This cap closes round a 50 mm carbon arm tube from below and holds it in the saddle of a drone's motor mount. Measured from the tube's axis, the saddle's flat faces lie 1 mm above it, run 22 mm along the tube and have M5 threads 30.5 mm to either side. The socket screws are 20 mm long with 8.5 mm heads, need 7 mm of thread and are drawn up to 2 kN each; full propeller thrust adds 1.6 kN between tube and cap. It is hosed daily, meets spray chemicals and works from −20 to 50 °C. The yearly need is 40,000.

The cap has to squeeze the tube, so its upper faces stop 0.5 mm below the axis. That leaves a 1.5 mm slit to the saddle, and the screws load the tube before the faces can meet.

At 40,000 a year I die-cast it in A380, tumble it and paint it. The ears' undersides lie 12 mm below the axis: 20 mm of screw, less 7 mm of thread and 1 mm up to the saddle. The band is 4 mm thick at the bottom and thickens toward the ears, where it also bends; beside each screw head the relief cuts it back to 3.5 mm at the middle of its width. Thrust puts 805 N in each side, about 10 MPa on the 4 × 19.5 mm section; a 2 kN preload makes 26 MPa. That is the pull alone. At the heads the screws stand 5.5 mm outside the middle of the band, so 2 kN bends it with 11 N m. On a section of about 20 × 5 mm that is up to 130 MPa, or 150 with the pull, and 210 if all the thrust comes on top; A380 yields at about 160. The tube bears against the ears and takes part of this, but I can't say how much, so the ears' strength is not yet shown. Before release, cast samples must hold a tube at 2 kN a screw with 1.6 kN pulling on it, and come off neither bent nor cracked.

The screw holes taper from 6.7 to 5.5 mm so that their cores draw. Reliefs starting at 9.2 mm clear the screw heads, which the band would otherwise foul.

CAD program (OpenSCAD, mm):

```openscad
// Clamp cap.

$fn = 192;

TUBE_D = 50;
CAST_DRAFT = 1.5;
SADDLE_L = 22;
SADDLE_W = 81;
CLAMP_Y = 30.5;
CLAMP_W = 73;
CLAMP_WALL = 4;
CLAMP_CRESCENT = 3;
CLAMP_EAR = 12;
CLAMP_RELIEF = 0.5;
CORNER_R = 6;
BOTH = [1, -1];
eps = 0.01;

// A drafted cylinder from z = 0 down that narrows away from its root.
module pin(d, length, draft) {
    translate([0, 0, -length])
        cylinder(h = length, r1 = d / 2 - length * tan(draft), r2 = d / 2);
}

// A rounded block from z = 0 down, drafted on all sides.
module drafted_block(size, r, length, draft) {
    hull()
        for (x = BOTH, y = BOTH)
            translate([x * (size[0] / 2 - r), y * (size[1] / 2 - r), 0])
                pin(2 * r, length, draft);
}

// The origin lies on the tube's axis; the band thickens toward its ears.
module clamp_cap_blank() {
    difference() {
        intersection() {
            rotate([90, 0, 90])
                linear_extrude(SADDLE_L, center = true) {
                    translate([0, CLAMP_CRESCENT])
                        circle(TUBE_D / 2 + CLAMP_WALL + CLAMP_CRESCENT);
                    square([SADDLE_W, 2 * CLAMP_EAR], center = true);
                }
            translate([0, 0, -CLAMP_RELIEF])
                drafted_block([SADDLE_L - 1, CLAMP_W], CORNER_R, TUBE_D, CAST_DRAFT);
        }
        for (side = BOTH)
            translate([0, side * CLAMP_Y, -CLAMP_EAR])
                pin(9.2, TUBE_D / 2, -3);
    }
}

difference() {
    clamp_cap_blank();
    rotate([0, 90, 0])
        cylinder(h = SADDLE_L, d = TUBE_D, center = true);
    for (side = BOTH)
        translate([0, side * CLAMP_Y, -CLAMP_RELIEF + eps])
            pin(6.7, CLAMP_EAR - CLAMP_RELIEF + 2 * eps, 3);
}
```
